- Job: ends the swing of a welding robot's turntable, in both directions, at one place on the fixed base.
- Datum: the turntable's axis and the floor of a slot in the base. The slot runs radially, centred 220 mm from the axis; it is 18.1 mm wide, 4 mm deep and open at both ends. Under its floor are 13.5 mm of iron, which may be drilled.
- The moving dog has a tongue 10 mm wide. It passes 12 to 27 mm above the slot's floor and reaches out to radius 208 mm.
- One bought buffer faces each way: 46 x 30 x 12 mm, with two M4 countersunk screws at the middle of its length, 16 mm apart along the 30 mm side.
- The turntable must be free to 170 degrees each way.
- Its rim turns at radius 187 mm; stay 5 mm clear.
- Blow: up to 27 kN sideways (estimate), from either side.
- Spatter and dust. 400 a year.

The blow tries to tip the block over, so the hold-down matters most. I mill it from C45 bar, 46 x 18 x 37 mm. The slot's walls take the thrust, and two M8 screws, 24 mm apart, only resist tipping. With the blow 19.5 mm up and the tipping edge 9 mm from the screws, two class 12.9 screws yield at 2 × 39.5 × 9 / 19.5 = 36 kN, above the 27 asked.

The screw heads sink 10 mm into the top. The buffers sit 21 mm up, so they cover the tongue's whole height. Their M4 threads run right through the 18 mm width, and one pair of holes serves both sides. They lie between the M8 holes.

Half the block, a buffer and half the tongue make 9 + 12 + 5 = 26 mm. At about 198 mm radius that is 7.5 degrees, so contact comes near 172.5 degrees. The inner end stands at radius 197, 10 mm off the rim.

The model, in build123d:

```python
"""Stop block. The origin is the middle of its foot, on the slot's floor and 220 mm from the turntable's axis; x runs along the slot, z up."""

import math
from typing import NamedTuple
from build123d import *

PITCH = {3: 0.5, 4: 0.7, 5: 0.8, 6: 1, 8: 1.25, 10: 1.5}
CLEAR = {3: 3.4, 4: 4.5, 5: 5.5, 6: 6.6, 8: 9, 10: 11}
SINK = {3: 6.5, 4: 8, 5: 9.5, 6: 11, 8: 14}
WAYS = {"+X": (1, 0, 0), "-X": (-1, 0, 0), "+Y": (0, 1, 0), "-Y": (0, -1, 0), "+Z": (0, 0, 1), "-Z": (0, 0, -1)}
HERE = Location()


def on(way, x=0, y=0, z=0):
    """A place on a face that looks that way."""
    return Plane((x, y, z), x_dir=(0, 1, 0) if way[1] == "X" else (1, 0, 0), z_dir=WAYS[way]).location


def up(place, height):
    return place * Pos(0, 0, height)


def pair(place, apart):
    return [place * Pos(u * apart / 2, 0, 0) for u in (1, -1)]


def lifted(places, height):
    return [up(place, height) for place in places]


def spun(profile, place=HERE):
    """A body of revolution through (radius, height) points."""
    with BuildPart() as body:
        with BuildSketch(Plane.XZ):
            Polygon(*profile, align=None)
        revolve(axis=Axis.Z)
    return place * body.part


def slab(place, outline, height, corner=0, taper=0):
    """An outline with rounded corners, drawn along a place's z."""
    with BuildPart() as body:
        with BuildSketch() as section:
            Polygon(*outline, align=None)
            if corner:
                fillet(section.vertices(), corner)
        extrude(amount=height, taper=taper)
    return place * body.part


def oblong(x0, x1, y0, y1):
    return [(x0, y0), (x1, y0), (x1, y1), (x0, y1)]


def block(x0, x1, y0, y1, z0, z1, corner=0, taper=0):
    return slab(Pos(0, 0, z0), oblong(x0, x1, y0, y1), z1 - z0, corner, taper)


class Cut(NamedTuple):
    """A feature at each of its spots; a spot's z looks out of the metal."""
    kind: str
    spots: list
    size: object  # a diameter, or length, width and corner radius
    depth: float
    rough: float = 0  # diameter that is open before the cut
    through: bool = False
    pitch: float = 0
    lead: float = 0  # chamfer at the mouth


def drilled(spots, d, depth):
    return Cut("drill", spots, d, depth, through=True)


def tapped(spots, m, depth, through=False, pitch=0):
    return Cut("tap", spots, m, depth, through=through, pitch=pitch or PITCH[m])


def sunk(spots, d, depth):
    return Cut("sink", spots, d, depth)


def tap_drill(cut):
    """Diameter and full depth of the hole under a thread."""
    return round((cut.size - cut.pitch) * 20 + 0.01) / 20, cut.depth + (0 if cut.through else 3 * cut.pitch)


def drill_point(d):
    return d / 2 / math.tan(math.radians(70))


def cutter(cut):
    """The metal that one feature takes away."""
    if cut.kind in ("keyseat", "notch"):
        with BuildPart() as seat:
            with BuildSketch():
                SlotOverall(*cut.size[:2])
            extrude(amount=-cut.depth)
        return seat.part
    if isinstance(cut.size, tuple):
        length, width, corner = cut.size
        low, high = (0, cut.depth + 1) if cut.kind == "face" else (-cut.depth, 0)
        return block(-length / 2, length / 2, -width / 2, width / 2, low, high, corner)
    r = cut.size / 2
    if cut.kind == "face":
        return spun(oblong(0, r, 0, cut.depth + 1))
    if cut.kind == "back":
        return spun(oblong(cut.rough / 2, r, -cut.depth, 0))
    if cut.kind == "cone":
        return spun([(0, 0), (r, 0), (0, -r)])
    if cut.kind in ("tap", "ream") and not cut.through:
        core, depth = tap_drill(cut) if cut.kind == "tap" else (cut.size - 0.2, cut.depth + 1.5)
        return spun([(0, 0), (r, 0), (r, -cut.depth), (core / 2, -cut.depth), (core / 2, -depth), (0, -depth - drill_point(core))])
    mouth = [(r + cut.lead, 0), (r, -cut.lead)] if cut.lead else [(r, 0)]
    return spun([(0, 0), *mouth, (r, -cut.depth), (0, -cut.depth)])


def machine(cuts):
    """Takes the features out of the part that is being built."""
    for cut in cuts:
        tool = cutter(cut)
        add([spot * tool for spot in cut.spots], mode=Mode.SUBTRACT)


STOP_WIDTH = 18
STOP_SCREWS = 24


class Buffer(NamedTuple):
    length: float
    width: float
    height: float
    screws: tuple  # their places across it


J1_BUFFER = Buffer(46, 30, 12, (-8, 8))


def buffer_screws(buffer, place):
    return [place * Pos(0, y) for y in buffer.screws]


STOP_BLOCK_OUTLINE, STOP_BLOCK_HEIGHT = oblong(-J1_BUFFER.length / 2, J1_BUFFER.length / 2, -STOP_WIDTH / 2, STOP_WIDTH / 2), 37
STOP_BLOCK_SEATS = pair(Pos(0, 0, STOP_BLOCK_HEIGHT - 10), STOP_SCREWS)
J1_BUFFERS = [on(way, 0, side * STOP_WIDTH / 2, 21) for way, side in (("-Y", -1), ("+Y", 1))]
STOP_BLOCK_CUTS = [sunk(lifted(STOP_BLOCK_SEATS, 10), SINK[8], 10), drilled(STOP_BLOCK_SEATS, CLEAR[8], STOP_BLOCK_HEIGHT - 10)]
STOP_BLOCK_JIG_CUTS = [tapped(buffer_screws(J1_BUFFER, J1_BUFFERS[0]), 4, STOP_WIDTH, through=True)]

with BuildPart() as stop:
    add(slab(HERE, STOP_BLOCK_OUTLINE, STOP_BLOCK_HEIGHT, 1))
    machine(STOP_BLOCK_CUTS + STOP_BLOCK_JIG_CUTS)

result = stop.part
```
